- Couples two splined shafts end to end, deep inside a robot's forearm. The rear shaft keeps the socket for good, bonded on its spline with retaining compound; the front one plugs in blind when the wrist is mounted.
- Datum: the end face of the rear shaft, z = 0. Its spline reaches back 26 mm; the front shaft ends at z = 0.5 and is splined for at least 42 mm.
- Both splines: 15 mm nominal, 17 teeth, module 0.8, flanks of 25°, tips at 14.84 mm.
- Torque 30 Nm peak, at 3,220 rpm.
- Room: a tube of 23.5 mm bore turns around it at another speed; the next part begins at z = 58.5.
- Quantity: 200 a year.

The surrounding tube leaves little room, so the coupling is a plain sleeve of 42CrMo4, 22 mm outside, with about 0.75 mm of air a side. It is turned, reamed to 13.5 mm and broached with one spline right through, which serves both shafts.

Its length is 68 mm: 26 mm over the fixed shaft and 42 mm for the one that plugs in, ending 16.5 mm before the next part. On the shorter side the flanks bear 30,000 / 7.1 = 4,200 N over 17 x 0.67 x 26 = 296 mm², or 14 MPa. The 3.5 mm wall outside the teeth sees 18 MPa in torsion.

Nobody can see the shafts meet, so the front mouth has a 1.5 mm lead-in that guides the spline to the bore.

The part in build123d (millimetres):

```python
"""A6 socket. z = 0 is its rear end, 26 mm behind the brief's datum; z points to the front."""

import math
from build123d import *

LEAD = 0.5  # lead-in chamfer
ENTRY = 1.5  # lead-in of the shafts and sockets that meet out of sight


def polar(radius, angle):
    return radius * math.cos(math.radians(angle)), radius * math.sin(math.radians(angle))


A6_SOCKET_D = 22
A6_GRIP = 26
A6_PLUG_IN = 42
SPLINES, SPLINE_M, SPLINE_PLAY = {15: 17, 25: 30}, 0.8, 0.03  # DIN 5480: diameter and teeth; module; play between the flanks
SPLINE_ANGLE = 25  # the steepest hob's, for the standard's 30
CORE_D = 15


def up(z, x=0, y=0):
    return Plane((x, y, z), (1, 0, 0), (0, 0, 1))


def turn(points, plane=Plane.XY, mode=Mode.ADD, rounds={}):
    """Revolves an outline of (radius, z) about the plane's z; rounds gives radii at numbered corners."""
    section = Plane(plane.origin, plane.x_dir, -plane.y_dir)
    revolve(section * outline(points, rounds), Axis(plane.origin, plane.z_dir), mode=mode)


def outline(points, rounds={}):
    with BuildSketch() as sketch:
        Polygon(*points, align=None)
        for k, radius in rounds.items():
            fillet(sketch.vertices().sort_by_distance(points[k])[0], radius)
    return sketch.sketch


def slab(points, plane, thick, rounds={}, mode=Mode.ADD):
    extrude(plane * outline(points, rounds), thick, dir=plane.z_dir, mode=mode)


def eased(points, size=LEAD):
    """The outline with a chamfer on each outside square corner."""
    way = math.copysign(1, sum(a[0] * b[1] - b[0] * a[1] for a, b in zip(points, points[1:] + points[:1])))
    out = []
    for a, p, b in zip(points[-1:] + points, points, points[1:] + points[:1]):
        u, v = Vector(a) - Vector(p), Vector(b) - Vector(p)
        if p[0] and abs(u.dot(v)) < 1e-6 and way * v.cross(u).Z > 0 and min(u.length, v.length) > 2.2 * size:
            out += [tuple(Vector(p) + w.normalized() * size)[:2] for w in (u, v)]
        else:
            out.append(p)
    return out


def involute(r, teeth, module, backlash, angle=20):
    """Half the angle that a tooth takes at radius r."""
    base, inv = module * teeth / 2 * math.cos(math.radians(angle)), lambda a: math.tan(a) - a
    return math.degrees((math.pi / 2 - backlash / module) / teeth + inv(math.radians(angle)) - inv(math.acos(min(base / r, 1))))


def spline_shift(d):
    return (d / SPLINE_M - SPLINES[d] - 1.1) / 2


def spline_bore(d):
    return d - 2 * SPLINE_M


def spline(d, hub=False):
    """The corners of a splined shaft's section, or of the broach for its hub, with a tooth on +x. The hob cuts the shaft's roots deeper than the standard's"""
    teeth, shift = SPLINES[d], spline_shift(d) * SPLINE_M
    thin = SPLINE_PLAY * (not hub) - 2 * shift * math.tan(math.radians(SPLINE_ANGLE))
    low, root = spline_bore(d) / 2 - 0.05, SPLINE_M * (teeth / 2 - 1.25) + shift
    radii = (low, d / 2) if hub else (root, low, d / 2)
    return [polar(r, 360 * k / teeth + side * involute(r, teeth, SPLINE_M, thin, SPLINE_ANGLE)) for k in range(teeth) for side in (-1, 1) for r in radii[::-side]]


def broached(d, z0, z1):
    """Cuts a spline into the hub that is being built."""
    slab(spline(d, True), up(z0), z1 - z0, mode=Mode.SUBTRACT)


SOCKET_BORE = 13.5  # reamed, before the spline is broached
A6_SOCKET_L = A6_GRIP + A6_PLUG_IN
A6_SOCKET = eased([(SOCKET_BORE / 2, 0), (A6_SOCKET_D / 2, 0), (A6_SOCKET_D / 2, A6_SOCKET_L), (SOCKET_BORE / 2 + ENTRY, A6_SOCKET_L), (SOCKET_BORE / 2, A6_SOCKET_L - ENTRY)])

with BuildPart() as socket:
    turn(A6_SOCKET)
    broached(CORE_D, 0, A6_SOCKET_L)

result = socket.part
```
